The lower end of a vertical ball screw has to be steadied without being held lengthwise, because a bearing pair at the top already locates it. The bearing here is 8 x 16 x 5, on an axis 43 in front of an upright aluminium plate. That plate's front is the datum. The bearing's top sits 1 below the top of this part.

M5 screws come through the plate 19 each side of centre, with 3 mm pins 10 each side. Sheet covers lie against both sides, 28 from centre, and across the front at 64.8; their M3 screws are 15 and 57 from the plate. All these screws and pins lie 6 below the top of this part. A rubber buffer with an M4 stud stands on top, 28 out, and an overrunning carriage can press it down with 670 N. Headroom below the carriage is tight. One per machine, 200 a year.

The bearing's place matters to hundredths here, so I mill and bore the block from 6061 plate. It is 56 wide, 64.8 deep and 12 thick, and its sides and front back up the covers.

The bearing's seat is 16 across and 7 deep for a 5 mm bearing, with no press fit. It can slide 1 mm each way. Heat needs far less: steel and aluminium differ by about 0.07 mm over 210 mm and 30 degrees. The rest takes up the tolerances of the screw and the stack above. Below the seat a 13 mm hole goes through.

In an overrun, 670 N acts 28 from the plate. The block then pivots on its lower edge, 6 below the screws, and each M5 sees 670 × 28 / 6 / 2 = 1,560 N. Their threads run 11 deep into the edge. The pins locate the block. The threads for the cover screws are 7 deep in both sides.

The part in build123d (millimetres):

```python
"""Lower bearing block. x = 0 is its centre line, and y and z are the machine's: the plate's front is at y = 459, the block reaches from there toward -y, and its top is at z = 464."""

from build123d import *

UP = (0, 0, 1)
DOWN = (0, 0, -1)
REAR = (0, 1, 0)
CUT = Mode.SUBTRACT
PITCH = {3: 0.5, 4: 0.7, 5: 0.8, 6: 1, 8: 1.25, 10: 1.5, 16: 1.5}  # ISO metric; M16 is the fine thread of ISO 6432
SINK = {4: 4.5, 5: 5}  # depth of the counterbores for M4 and M5 cap screws
LEAD_IN = 0.4


def seats(way, points):
    """Places for screws and their holes: each one's z axis points out of the work, along way."""
    return [Location(Plane(point, z_dir=way)) for point in points]


def sunk(places, depth):
    return [place * Pos(0, 0, -depth) for place in places]


def row(count, pitch):
    return [(k - (count - 1) / 2) * pitch for k in range(count)]


SKIN = 1.2
SADDLE_Z = 30
SADDLE = 8
B688 = (8, 16, 5)
SLIP = 0.03
PIN = 3
PIN_DEPTH = 7
COLUMN_Y = 520
BRIDGE = 15
PLATE, Z_HALF, Z_FRONT = 8, 28, 393
Z_BACK = COLUMN_Y - SADDLE_Z - SADDLE - BRIDGE
Z_FACE = Z_BACK - PLATE
SCREW_Y = 416
LOWER_Z, UPPER_Z, MOUNT_Z = (452, 464), (664, 682), (712, 722)  # bearing blocks and motor mount
Z_SHELF_SCREWS = [seats(REAR, [(x, Z_BACK - SINK[5], sum(z) / 2) for x in row(2, 38)]) for z in (LOWER_Z, UPPER_Z, MOUNT_Z)]
Z_SHELF_PINS = [seats(REAR, [(x, Z_FACE, sum(z) / 2) for x in row(2, 20)]) for z in (LOWER_Z, UPPER_Z, MOUNT_Z)]
Z_COVER_SCREWS = [[(y, sum(z) / 2) for y in (402, 444)] for z in (LOWER_Z, UPPER_Z)]
STEADY_FLOAT = 1  # the lower bearing slides this far each way in its seat, so the thrust pair alone locates the screw
Z_BUFFERS = seats(UP, [(0, 431, LOWER_Z[1])]) + seats(DOWN, [(0, 431, UPPER_Z[0])])


def at_z(z):
    return Plane.XY.offset(z)


def prism(plane, corners, depth, mode=Mode.ADD):
    """Extrudes a polygon; a corner's third number is its radius."""
    with BuildSketch(plane) as outline:
        Polygon(*[corner[:2] for corner in corners], align=None)
        for u, v, radius in (corner for corner in corners if len(corner) > 2):
            fillet(outline.vertices().sort_by_distance((u, v, 0))[0], radius)
    extrude(outline.sketch, depth, dir=plane.z_dir, mode=mode)


def mirrored(half):
    """A symmetric outline from its right half."""
    return half + [(-u, *rest) for u, *rest in reversed(half)]


def drill(places, d, depth):
    with Locations(*places):
        Cylinder(d / 2, depth, align=(Align.CENTER, Align.CENTER, Align.MAX), mode=CUT)


def cone(places, mouth, d):
    with Locations(*places):
        Cone(d / 2, mouth / 2, (mouth - d) / 2, align=(Align.CENTER, Align.CENTER, Align.MAX), mode=CUT)


def tap(places, m, depth, blind=False):
    drill(places, m, depth)
    if blind:
        drill(places, round(m - PITCH[m] + 0.01, 1), depth + 2 * PITCH[m])


def bore(places, d, depth):
    """A seat with its lead-in."""
    drill(places, d, depth)
    cone(places, d + 2 * LEAD_IN, d)


def pin_holes(places):
    drill(places, PIN + SLIP, PIN_DEPTH)


def from_side(hand, points, layers=0):
    return seats((hand, 0, 0), [(hand * (Z_HALF + layers * SKIN), y, z) for y, z in points])


def z_shelf(front, zs, screws, pins, side_holes):
    """A block that stands out from the back plate."""
    prism(at_z(zs[0]), mirrored([(Z_HALF, front, 2), (Z_HALF, Z_FACE)]), zs[1] - zs[0])
    tap(sunk(screws, PLATE - SINK[5]), 5, 11, blind=True)
    pin_holes(pins)
    tap(from_side(-1, side_holes) + from_side(1, side_holes), 3, 7, blind=True)


with BuildPart() as housing:
    z_shelf(Z_FRONT + SKIN, LOWER_Z, Z_SHELF_SCREWS[0], Z_SHELF_PINS[0], Z_COVER_SCREWS[0])
    top = seats(UP, [(0, SCREW_Y, LOWER_Z[1])])
    bore(top, B688[1], B688[2] + 2 * STEADY_FLOAT)
    drill(top, 13, LOWER_Z[1] - LOWER_Z[0])
    tap(Z_BUFFERS[:1], 4, LOWER_Z[1] - LOWER_Z[0])

result = housing.part
```
